Design the piece that leads a cable from its conduit on to the top pulley of a window regulator. Datum: pulley pin and bracket face, x toward the rail, y up, in mm.

- Cable (1.5): rises at 40° from the left, passes over the pulley at radius 15, 5 from the bracket, and leaves straight down.
- Pulley: rim 33 across, near face 2.2 from the bracket. Pin 7.7.
- Conduit: ends in a cap 7.2 across, whose flange stops 24 before the pin. It pushes with 380 N.
- Bracket: 1.9 thick, with an open notch 5.4 wide at (-16.9, -10.9).
- A nut's flat lies 20.3 above the pin.
- Slider: its end, x 8.8 to 21.2, from 0.3 out, must stop 19 below the pin, at 380 N.

A slack cable must stay on the pulley, and the finished cable, with its end fittings on, must go in sideways. -30 to 80 °C; 30,000 a year.

The conduit never stops pushing, in a hot door, so I choose nylon with 30% glass against creep. It is moulded with a straight pull and one slide for the conduit's socket.

A 2 mm floor fits over the pin under the pulley. From it a wall rises round the 130 degrees that the cable wraps, 0.6 mm from the rim, too close for a 1.5 mm cable to escape. The wall and floor run on 19 mm downward, and their ends stop the slider, beside its 1.8 mm cable slot, on about 18 mm², near 21 MPa.

The socket is 7.4 mm in bore and 7 mm deep, with a 1.8 mm slot along its top to lay the cable in. Its thrust passes 15 mm beside the pin: 380 × 15 = 5.7 N m. A 5 mm key in the notch, 20 mm from the pin, holds that with 285 N, or 15 MPa in shear. Its end is heat staked. A small eye stands on the rim.

The part in CadQuery (millimetres):

```python
"""Upper guide, about the pulley pin, with the bracket's face at z = 0.

x runs along the conduit, 40 degrees up from the brief's x. The corners are drawn as seen through the bracket,
like the brief's; the last line mirrors them, so that the socket ends up at -y.
"""

from math import radians, tan
import cadquery as cq

DRAFT = 0.6
SLOPE = tan(radians(DRAFT))
PLAY = 0.2
SHEET = 1.9  # thickness of the bracket
CABLE_SLOT = 1.8
UPPER_HEADING = 40
PULLEY_R, PULLEY_RIM, PULLEY_W, PULLEY_BORE = 15, 16.5, 5.6, 8
GUIDE_T, GUARD_GAP, GUARD_TAIL = 2, 0.6, 19
SOCKET_MOUTH, SOCKET_L, SOCKET_DEPTH, SOCKET_W = -24, 9.5, 7, 11  # on the guide's tab
KEY_AT, KEY_D = (-20, 2.5), 5
KEY_SET, KEY_RIB = (8, 2), (2.5, 6)  # the key's staked head, and the rib from key to socket
EYE_AT, EYE_W, EYE_HOLE = (-2, 28.5), 7, 3  # on the upper guide
GUIDE_TAB = [(0, -3), (SOCKET_MOUTH, -3), (SOCKET_MOUTH, 22), (-11, 24), (0, 17)]
GUIDE_CABLE = GUIDE_T + PLAY + PULLEY_W / 2
CAP_D = 7.2


def prism(x0, x1, y0, y1, height):
    """A drafted block that stands on the guide's plate."""
    return (
        cq.Workplane("XY", origin=((x0 + x1) / 2, (y0 + y1) / 2, GUIDE_T))
        .rect(x1 - x0, y1 - y0)
        .extrude(height, taper=DRAFT)
    )


wrap = 90 + UPPER_HEADING
inner, height = PULLEY_RIM + GUARD_GAP, PULLEY_W
outer, lean = inner + GUIDE_T, height * SLOPE
wall = [(inner, GUIDE_T), (outer, GUIDE_T), (outer - lean, GUIDE_T + height), (inner + lean, GUIDE_T + height)]

# Plate with its tab
tab = (
    cq.Workplane("XY")
    .polyline(GUIDE_TAB)
    .close()
    .extrude(GUIDE_T)
    .edges("|Z and <X")
    .fillet(2)
    .edges(cq.selectors.NearestToPointSelector((-11, 24, GUIDE_T / 2)))
    .fillet(4)
)
plate = cq.Workplane("XY").circle(outer).extrude(GUIDE_T).union(tab)

# Cable guard: round the pulley, and on by its tail
tail = (
    cq.Workplane("XY")
    .polyline([(0, 0), (outer, 0), (outer, -GUARD_TAIL), (inner - 5, -GUARD_TAIL)])
    .close()
    .extrude(GUIDE_T)
    .edges(cq.selectors.NearestToPointSelector((inner - 5, -GUARD_TAIL, GUIDE_T / 2)))
    .fillet(2)
)
bend = cq.Workplane("XZ").polyline(wall).close().revolve(wrap, (0, 0, 0), (0, 1, 0))
tail_wall = cq.Workplane("XZ").polyline(wall).close().extrude(GUARD_TAIL)
entry_wall = cq.Workplane("YZ").polyline(wall).close().extrude(SOCKET_MOUTH + SOCKET_L - 1)

turn = ((0, 0, 0), (0, 0, 1), 90 - wrap)
part = (
    plate.union(tail.rotate(*turn))
    .cut(cq.Workplane("XY").circle(PULLEY_BORE / 2).extrude(GUIDE_T))
    .union(bend.rotate(*turn))
    .union(tail_wall.rotate(*turn))
    .union(entry_wall)
)

# Conduit socket, and the rib from key to socket
y0, y1, top = PULLEY_R - SOCKET_W / 2, PULLEY_R + SOCKET_W / 2, GUIDE_CABLE + SOCKET_W / 2
mouth = cq.Workplane("YZ", origin=(SOCKET_MOUTH, 0, 0))
socket = (
    prism(SOCKET_MOUTH - 1, SOCKET_MOUTH + SOCKET_L, y0, y1, top - GUIDE_T)
    .edges("|X and >Z")
    .fillet(4.5)
    .cut(mouth.rect(100, 100).extrude(-5))
)
rib = prism(KEY_AT[0] - KEY_RIB[0], KEY_AT[0], KEY_AT[1] - KEY_D / 2 - 1, y0 + 1, KEY_RIB[1])
part = part.union(socket).union(rib)

conduit = (
    cq.Workplane("YZ", origin=(SOCKET_MOUTH, PULLEY_R, GUIDE_CABLE))
    .circle((CAP_D + PLAY) / 2)
    .extrude(SOCKET_DEPTH)
)
slot_floor = GUIDE_CABLE - CABLE_SLOT / 2
half_top = CABLE_SLOT / 2
half_floor = half_top - (top - slot_floor) * SLOPE
slot = (
    cq.Workplane("YZ", origin=(SOCKET_MOUTH - 1, PULLEY_R, 0))
    .polyline([(-half_top, top), (-half_floor, slot_floor), (half_floor, slot_floor), (half_top, top)])
    .close()
    .extrude(SOCKET_L + 2)
)
part = part.cut(conduit).cut(slot)

# Key through the sheet under z = 0, with its staked head
key = cq.Workplane("XY", origin=(*KEY_AT, 0)).circle(KEY_D / 2).extrude(-SHEET)
head = cq.Workplane("XY", origin=(*KEY_AT, -SHEET)).circle(KEY_SET[0] / 2).extrude(-KEY_SET[1])
part = part.union(key.union(head))

# Eye
eye_root = PULLEY_RIM + GUIDE_T
eye = (
    cq.Workplane("XY")
    .moveTo(EYE_AT[0], eye_root)
    .slot2D(2 * (EYE_AT[1] - eye_root) + EYE_W, EYE_W, 90)
    .extrude(GUIDE_T)
    .cut(cq.Workplane("XY").moveTo(*EYE_AT).circle(EYE_HOLE / 2).extrude(GUIDE_T))
)
part = part.union(eye)

result = part.mirror("XZ")
```
